The body is the box that joins a hand-held aerial camera's shutter frame, 172 × 120 mm, to a front panel 77.5 mm ahead of it, and keeps out light. The shutter slides in from the rear on plates that reach 74 mm left and 77 mm right of centre and stand 95.5 mm high at mid-height; its dial works rise through the roof, 30 to 77 mm right of centre and up to 32 mm ahead of the rear face, and a key must reach two spring adjusters through the floor, 51 and 66 mm left of centre and 8.7 and 7.9 mm ahead of that face. A screwed-on cover closes the roof over the dial works. The roof also carries an accessory shoe, centred 63 mm left, and its side catch, 30.5 mm left, both 46.5 mm ahead of that face, and the release button, 72.5 mm right and 61 mm ahead. Each side wall carries a hand strap that pulls with 50 N, the camera is used in the slipstream, and 200 are needed a year.

The box must be stiff and light-tight, yet open at the rear for the shutter. Milling it from solid would turn some 3.6 kg of aluminium into chips, so it is sand-cast in A356, then faced, drilled and painted.

The hollow is 162 × 110 mm at the rear and has 1° of draft, so the wall grows from 5 mm there to 6.4 mm at the front. That leaves at least 5 mm of wall for the straps' M3 screws, which reach 4 mm into it. The hollow's 8 mm corner radii leave metal for M2.5 threads in all four corners, at both ends.

The roof slot runs from 26 to 78 mm right of centre and is open to the rear edge. A closed hole would stop the upright dial shaft from sliding in. Two 12 mm holes in the floor, with 14 mm seats 1.3 mm deep, take light-tight plugs over the adjusters.

The part in CadQuery (millimetres):

```python
"""Body: x runs to the right from its centre, y forward and z up from its underside. Its rear face lies at y = 7.5, against the shutter frame."""

from math import cos, radians, sin
import cadquery as cq

UP = (0, 0, 1)
DOWN = (0, 0, -1)
FORE = (0, 1, 0)
AFT = (0, -1, 0)
PITCH = {2: 0.4, 2.5: 0.45, 3: 0.5, 4: 0.7, 5: 0.8}  # ISO metric coarse


def polar(r, angle, about=(0, 0)):
    return about[0] + r * cos(radians(angle)), about[1] + r * sin(radians(angle))


def seats(normal, *points):
    """Places of screws and holes: z points out of the face."""
    return [cq.Location(cq.Plane(origin=p, normal=normal)) for p in points]


def within(frame, places):
    return [frame * p for p in places]


WIDTH, HEIGHT, WALL, DRAFT = 172, 120, 5, 1
AXIS, SIDE = HEIGHT / 2, WIDTH / 2
FRAME_T = 7.5
FRONT = 85
PANEL_T = 4
PANEL_FACE = FRONT + PANEL_T
COVER_H = 9
COVER_TOP = HEIGHT + COVER_H
ROOF_SLOT = (26, 78, 43.5)  # from x, to x, to y
SIGHT_LINE, SIGHT_LINE_W, SIGHT_LINE_DEPTH = (30, FRONT + 1), 1.6, 0.6  # a groove over the lens axis
CORNERS = [(x, AXIS + z) for x in (-82.8, 82.8) for z in (-52, 52)]
FRAME_SCREWS = seats(AFT, *[(x, 0, z) for x, z in CORNERS])
PANEL_SCREWS = seats(FORE, *[(x, PANEL_FACE, z) for x, z in CORNERS])
COVER_SCREWS = seats(UP, *[(x, y, COVER_TOP) for x, y in [(-82.5, 4.5), (-82.5, 24), (15, 42.5), (82.5, 42.5), (82.5, 4.5)]])
ROD = (72.5, 68.5)
FLANGE_H = 5
FLANGE_SCREWS = seats(UP, *[(*polar(8.7, a), FLANGE_H) for a in (45, 225)])
RELEASE = cq.Location((*ROD, HEIGHT))
SHOE = cq.Location((-63, 54, HEIGHT))
SHOE_BASE = 3
SHOE_SCREWS = seats(UP, (0, 16.5, SHOE_BASE), (-10, -17.5, SHOE_BASE), (10, -17.5, SHOE_BASE))
CATCH = SHOE * cq.Location((32.5, 0, 0))
ROLLERS = [(-51, 16.2), (-66, 15.4)]
FLOOR_PLUGS, FLOOR_PLUG_D, FLOOR_PLUG_SEAT = seats(DOWN, *[(*p, 0) for p in ROLLERS]), 12, 1.3
STRAP_T = 2.5
STRAP_LEAN = 25
STRAP_PLATE_T = 1.52
STRAPS = [
    cq.Location(
        cq.Plane(
            origin=(s * SIDE, 17, 110),
            xDir=(s, 0, 0),
            normal=(0, -s * cos(radians(STRAP_LEAN)), -s * sin(radians(STRAP_LEAN))),
        )
    )
    for s in (-1, 1)
]
STRAP_ANCHORS = (-42, -106)
STRAP_PLATES = [cq.Location((STRAP_T, t, 0), (0, 90, 0)) for t in STRAP_ANCHORS]
STRAP_PLATE_SCREWS = seats(UP, (-7, 0, STRAP_PLATE_T), (7, 0, STRAP_PLATE_T))
STRAP_SCREWS = [side * plate * screw for side in STRAPS for plate in STRAP_PLATES for screw in STRAP_PLATE_SCREWS]


def drill(body, places, d, depth):
    drill_bit = cq.Solid.makeCylinder(d / 2, depth, cq.Vector(0, 0, -depth))
    return body.cut(cq.Workplane().pushPoints(places).eachpoint(lambda loc: drill_bit.moved(loc)))


def tap(body, places, d, depth):
    """A thread at its major diameter, and the core hole beyond it."""
    body = drill(body, places, d, depth)
    return drill(body, places, round(d - PITCH[d], 1), depth + 2 * PITCH[d])


body = (
    cq.Workplane("ZX", origin=(0, FRAME_T, AXIS))
    .rect(HEIGHT, WIDTH)
    .extrude(FRONT - FRAME_T)
    .edges("|Y")
    .fillet(1.5)
)

# The drafted cavity runs out through the front
cavity = (
    cq.Workplane("ZX", origin=(0, FRAME_T, AXIS))
    .placeSketch(cq.Sketch().rect(HEIGHT - 2 * WALL, WIDTH - 2 * WALL).vertices().fillet(8))
    .extrude(FRONT - FRAME_T + 1, taper=DRAFT)
)
body = body.cut(cavity)

roof_slot = (
    cq.Workplane(origin=(ROOF_SLOT[0], 0, HEIGHT - 8))
    .box(ROOF_SLOT[1] - ROOF_SLOT[0], ROOF_SLOT[2], 8, centered=False)
    .edges("|Z and >Y")
    .fillet(4)
)
body = body.cut(roof_slot)

sight_line = (
    cq.Workplane(origin=(0, sum(SIGHT_LINE) / 2, HEIGHT - SIGHT_LINE_DEPTH))
    .slot2D(SIGHT_LINE[1] - SIGHT_LINE[0] + SIGHT_LINE_W, SIGHT_LINE_W, 90)
    .extrude(SIGHT_LINE_DEPTH)
)
body = body.cut(sight_line)

body = tap(body, FRAME_SCREWS, 2.5, 15)
body = tap(body, PANEL_SCREWS, 2.5, 11)
body = tap(body, COVER_SCREWS[1:4] + within(RELEASE, FLANGE_SCREWS), 2, 12.8)
body = drill(body, [CATCH, *within(SHOE, SHOE_SCREWS)], 3, 11)
body = drill(body, [RELEASE], 4.2, 10)
body = drill(body, STRAP_SCREWS, 3, 12)
body = drill(body, FLOOR_PLUGS, FLOOR_PLUG_D, 2 * WALL)
body = drill(body, FLOOR_PLUGS, FLOOR_PLUG_D + 2, FLOOR_PLUG_SEAT)

result = body
```
